Three sensor leads and a radio antenna have to enter the sealed body of a pipe robot. This part covers the opening and brings them in. The datum is the centre of a 25 mm cable way in a flat pad; y runs along the pad.

- Fixes by four M4 screws at x ±27.5, y 0 and 30, over a 1 mm rubber gasket.
- The pad reaches from y −31 to 43 and x ±34. Stay on it.
- Three leads arrive from −y, each through an M6 gland with a 6 mm thread and an 8 mm hexagon.
- The antenna, on an M6 stud with a 10 mm high gasket, points to +y.
- Height above the pad: 30 mm at most.
- Leads must bend from the glands down into the cable way.
- Mud, water and knocks. Five a year.

The block is a small hood with threads in its walls. At five a year I mill it from solid 6061-T6, so there is no weld or joint to leak.

The body is 44 × 60 mm and 23 high, centred on the cable way. Its walls are 7 mm, enough for the glands' 6 mm threads, and the roof is 4 mm. Inside, 30 × 46 mm and 19 mm of height let the leads turn down.

The three glands sit 10 mm apart. Their hexagons measure 9.2 mm over the corners, so they just clear one another. All entries are 12 mm up. On the antenna's side this keeps its gasket 1 mm above the screw foot.

The foot is 66 × 54 mm and 6 thick. It is shifted toward +y to follow the screws, and leaves the glands' side free. The whole underside presses on the gasket.

The model, in CadQuery:

```python
"""Junction block. The origin is on its underside, 6 mm from the cable way's centre toward +y; z points away from the pad."""

import cadquery as cq

BOOT_PITCH = 10
BLOCK_WALL = 7
BOOT_Z = 12
JUNCTION_BODY = (44, 60, 23)
JUNCTION_FOOT = (66, 54, 6)
JUNCTION_OFF = (-6, 9)
JUNCTION_BOLTS = [(x, JUNCTION_OFF[1] + y) for x in (-27.5, 27.5) for y in (-15, 15)]
CLEAR = {3: 3.4, 4: 4.5, 5: 5.5, 6: 6.6, 8: 9, 10: 11, 12: 13}  # ISO 273 medium


def block_room(body, y=0):
    return (
        cq.Workplane("XY", origin=(0, y, 0))
        .rect(body[0] - 2 * BLOCK_WALL, body[1] - 2 * BLOCK_WALL)
        .extrude(body[2] - 4)
        .edges("|Z")
        .fillet(4.5)
    )


JUNCTION_BOOTS = [(x, side) for x, side in ((0, 1), (-BOOT_PITCH, -1), (0, -1), (BOOT_PITCH, -1))]

foot = cq.Workplane("XY", origin=(0, JUNCTION_OFF[1], 0)).rect(*JUNCTION_FOOT[:2]).extrude(JUNCTION_FOOT[2])
body_foot = cq.Workplane("XY", origin=(0, JUNCTION_OFF[0], 0)).rect(*JUNCTION_BODY[:2]).extrude(JUNCTION_FOOT[2])
body = cq.Workplane("XY", origin=(0, JUNCTION_OFF[0], 0)).rect(*JUNCTION_BODY[:2]).extrude(JUNCTION_BODY[2])

# inner corners between the foot and the body
corner_x = JUNCTION_BODY[0] / 2
corner_y = JUNCTION_OFF[1] - JUNCTION_FOOT[1] / 2
block = (
    foot.union(body_foot)
    .edges("|Z")
    .edges(cq.selectors.BoxSelector((-corner_x - 1, corner_y - 1, -1), (corner_x + 1, corner_y + 1, JUNCTION_FOOT[2] + 1)))
    .fillet(4.5)
    .union(body)
    .cut(block_room(JUNCTION_BODY, JUNCTION_OFF[0]))
)

bolts = cq.Workplane("XY").pushPoints(JUNCTION_BOLTS).circle(CLEAR[4] / 2).extrude(JUNCTION_FOOT[2])
block = block.cut(bolts)

for x, side in JUNCTION_BOOTS:
    boot = (
        cq.Workplane("XZ", origin=(x, JUNCTION_OFF[0] + side * JUNCTION_BODY[1] / 2, BOOT_Z))
        .circle(6 / 2)
        .extrude(side * (BLOCK_WALL + 3))
    )
    block = block.cut(boot)

result = block
```
